Four upright posts join the steel base of a laboratory freeze dryer to the deck that carries its vacuum pot, and the two faces they stand between are 661.8 mm apart. At the rear corners the base's floor is flat only to 12.8 mm from the post's axis on two sides, before it bends up. Somebody may lean on one corner of the deck with 500 N or push the top sideways with 100 N, shared by the four; the posts stand indoors behind panels, and 1,200 are needed a year.

Square tube suits this: it has flat ends to weld and is equally stiff both ways. The flat floor allows 25.6 mm across at the rear corners, so I take 25 x 25 mm, with a wall of 1.2 mm, in S235 steel. It is sawn square to 661.8 mm and needs no other work.

The wall is ample. If one post takes the whole 500 N, the stress is 500 / 110 mm² = 4.5 MPa. A quarter of the side push is 25 N. With both ends welded, it bends the post with 25 x 331 = 8,300 N mm, or about 10 MPa, and moves the top by some 0.3 mm. A solid bar would add weight and nothing useful.

The model, in build123d:

```python
"""Post."""

from build123d import *

HEIGHT = 750
BASE_Z = 72
SKIN, PLATE, BASE_T = 1.2, 2, 3  # panels, deck and base
BUSH_H = 10
DECK_TOP = HEIGHT - SKIN - BUSH_H
DECK_Z, FLOOR_Z = DECK_TOP - PLATE, BASE_Z + BASE_T
POST = 25
POST_WALL = 1.2
CUT = Mode.SUBTRACT

with BuildPart() as post:
    with BuildSketch():
        RectangleRounded(POST, POST, 2 * POST_WALL)
        RectangleRounded(POST - 2 * POST_WALL, POST - 2 * POST_WALL, POST_WALL, mode=CUT)
    extrude(amount=DECK_Z - FLOOR_Z)

result = post.part
```
